- Floor of a wheeled chiller, 83 kg filled; 1,500 a year.
- Datum: x from centreline, y from case front, z from the pan's upper face.
- Castors: M8 studs, 61.5 × 51.5 about (±132, 76) and (±132, 483), up to 410 N each. Wheels sweep 68 round these centres, below z -27.
- Compressor, 21 kg: M6 studs, 203 × 122 about (-55, 355).
- Evaporator post: M6 studs (112, 412), (138, 412). Receiver: its own M8 stud (70, 510).
- 4.2 tapping screws: (-122, 544), (-82, 544), (99, 333.5), (99, 348.5), (141, 232.5), (141, 247.5).
- Stiffening beam below: 4 mm rivets, y 375, x ±118, ±176.
- 12 mm hose (88, 285); pipe clips (184, 180), (184, 345).
- Frame sheets: faces y 2.7 and 555.3; rivets x ±177.5, z -54; front also x 0, ±130, z -17.
- Side panels: inside x ±205.5; M4 from below at x ±181, y 180 and 378, seat z -55.
- Drips reach it; it is earthed through the frame's rivets.

The pan joins the castors to everything above, so I make it one folded tray of 2 mm galvanised steel, laser cut and bent. Zinc resists the drips and leaves bare metal at the rivets for the earth path.

Front and rear flanges are 61 mm deep. They stiffen the edges beside the castors and carry the frame's rivets. The wheels pass inside them with at least 2 mm to spare.

The side skirts cannot all be that deep, because a wheel swung outward reaches x 200 and the skirt stands at 197. They are 22 mm deep, which ends 5 mm above the wheels. Only from y 155 to 403, between the wheels' sweeps, do they run down to z -55 and turn in by 26 mm. These lips take clinch nuts for the side panels' lower screws.

Pressed studs get holes of 8 and 6 mm, the receiver's stud 9, the hose's grommet 16 and the tapping screws 3.3.

The part in CadQuery (millimetres):

```python
"""Base pan."""

import cadquery as cq

SIDES = (-1, 1)
M6 = (6, 1)
M8 = (8, 1.25)
CLEAR_M8 = 9
RIVET_HOLE = 4.2
CLINCH_HOLE = 5.4
TAPPING_PILOT = 3.3
BUSH_HOLE = 16
TIE_HOLE = 4.8
CASE_DEPTH = 558
PANEL_T, SKIN, FRAME, PAN = 1, 1.2, 1.5, 2  # sheet thicknesses
FRONT_Y, REAR_Y = SKIN, CASE_DEPTH - SKIN  # outer faces of bulkhead and rear panel
POST_X = 190.5
FRAME_LOW = 41
CASTOR_H = 100
CASTOR_HX = 61.5
CASTOR_HY = 51.5
CASTOR_X, CASTOR_YS = 132, (76, 483)
CASTORS = [(s * CASTOR_X, y) for y in CASTOR_YS for s in SIDES]
BASE_Z, BASE_HALF, BASE_LIP = CASTOR_H + PAN, 197, 26
BASE_SKIRT = 22
DECK_Z = 429
BEAMS = [(375, BASE_Z), (409, DECK_Z)]
BEAM_RIVET_XS = (-176, -118, 118, 176)
PANEL_LOW = 46
LIP_YS, LIP_SCREW_X, LIP_SCREW_YS = (155, 403), 181, (180, 378)
SKIRT_RIVET_X, SKIRT_RIVET_Z = 177.5, 48
FRONT_RIVETS = [(s * SKIRT_RIVET_X, SKIRT_RIVET_Z) for s in SIDES] + [(x, 85) for x in (-130, 0, 130)]
REAR_RIVETS = FRONT_RIVETS[:2]
DRAIN = cq.Vector(-102, 535)
DRAIN_SCREWS = [(DRAIN.x + s * 20, DRAIN.y + 9) for s in SIDES]
TRAY_DRAIN = cq.Vector(88, 285)
BRAZE_DEEP = 8
NIPPLE_LONG = 28
COMPRESSOR = cq.Vector(-55, 355)
COMPRESSOR_FEET = (203, 122)
RECEIVER = cq.Vector(70, 510)
KING_VALVE_Y = 482
STAND_STUDS = [(112, 412), (138, 412)]
DRIER_LONG = 87
SOLENOID_LONG = 60
VALVE_SCREWS = 15
VALVE_FOOT = 29
NIPPLE_GAP = NIPPLE_LONG - 2 * BRAZE_DEEP
DRIER_Y = KING_VALVE_Y - NIPPLE_GAP - DRIER_LONG / 2
LIQUID_VALVE = cq.Vector(RECEIVER.x, DRIER_Y - DRIER_LONG / 2 - NIPPLE_GAP - SOLENOID_LONG / 2)
HOT_VALVE = cq.Vector(170, 240)
LINE_X = 184
SOLENOIDS = [(LIQUID_VALVE, -1), (HOT_VALVE, 1)]  # each with the way of its flow along y
LINE_CLIPS = [(LINE_X, y) for y in (180, 345)]


def corners(size, middle=(0, 0)):
    return [(middle[0] + i * size[0] / 2, middle[1] + j * size[1] / 2) for i in SIDES for j in SIDES]


CASTOR_STUDS = [p for castor in CASTORS for p in corners((CASTOR_HX, CASTOR_HY), castor)]
COMPRESSOR_STUDS = corners(COMPRESSOR_FEET, (COMPRESSOR.x, COMPRESSOR.y))
VALVE_FEET = [(place.x - way * VALVE_FOOT, place.y + s * VALVE_SCREWS / 2) for place, way in SOLENOIDS for s in SIDES]

front, rear, back = FRONT_Y + FRAME, REAR_Y - FRAME, 2 * PAN  # back: outer radius of the bends
middle = (front + rear) / 2
lip_z = PANEL_LOW + PANEL_T - BASE_Z


def sleeve(plane, width, high, length):
    """Sheet bent round all four corners, hanging from the top of the pan."""
    outer, inner = (
        cq.Workplane(plane, origin=(0, middle, -high / 2))
        .rect(width - 2 * back, high - 2 * back)
        .offset2D(r)
        .extrude(length / 2, both=True)
        for r in (back, back - PAN)
    )
    return outer.cut(inner)


def channel(plane, width, high, length):
    """Sheet with a leg bent down at each side; high counts from the top."""
    keep = cq.Workplane(origin=(0, middle, -high / 2)).box(2 * CASE_DEPTH, 2 * CASE_DEPTH, high)
    return sleeve(plane, width, 2 * high, length).intersect(keep)


def drill(points, d, depth=-PAN, plane="XY", origin=(0, 0, 0)):
    """Cutters for holes at a list of points."""
    return cq.Workplane(plane, origin=origin).pushPoints(points).circle(d / 2).extrude(depth)


# the skirt is deep only between the castors
lips = sleeve("XZ", 2 * BASE_HALF, -lip_z, LIP_YS[1] - LIP_YS[0]).cut(
    cq.Workplane(origin=(0, middle, lip_z)).box(2 * (BASE_HALF - BASE_LIP), CASE_DEPTH, 2 * PAN)
)

pan = (
    cq.Workplane(origin=(0, middle, -PAN / 2))
    .box(2 * (BASE_HALF - back), rear - front - 2 * back, PAN)
    .union(channel("YZ", rear - front, BASE_Z - FRAME_LOW, 2 * POST_X))
    .union(channel("XZ", 2 * BASE_HALF, BASE_SKIRT, rear - front - 4 * back))
    .union(lips)
)

# holes in the skirts and lips
pan = (
    pan.cut(drill([(x, z - BASE_Z) for x, z in FRONT_RIVETS], RIVET_HOLE, -PAN, "XZ", (0, front, 0)))
    .cut(drill([(x, z - BASE_Z) for x, z in REAR_RIVETS], RIVET_HOLE, PAN, "XZ", (0, rear, 0)))
    .cut(drill([(s * LIP_SCREW_X, y) for s in SIDES for y in LIP_SCREW_YS], CLINCH_HOLE, PAN, origin=(0, 0, lip_z)))
)

# holes in the floor
pan = (
    pan.cut(drill(CASTOR_STUDS, M8[0]))
    .cut(drill(STAND_STUDS + COMPRESSOR_STUDS, M6[0]))
    .cut(drill([(TRAY_DRAIN.x, TRAY_DRAIN.y)], BUSH_HOLE))
    .cut(drill([(RECEIVER.x, RECEIVER.y)], CLEAR_M8))
    .cut(drill(DRAIN_SCREWS + VALVE_FEET, TAPPING_PILOT))
    .cut(drill(LINE_CLIPS, TIE_HOLE))
    .cut(drill([(x, BEAMS[0][0]) for x in BEAM_RIVET_XS], RIVET_HOLE))
)

result = pan
```
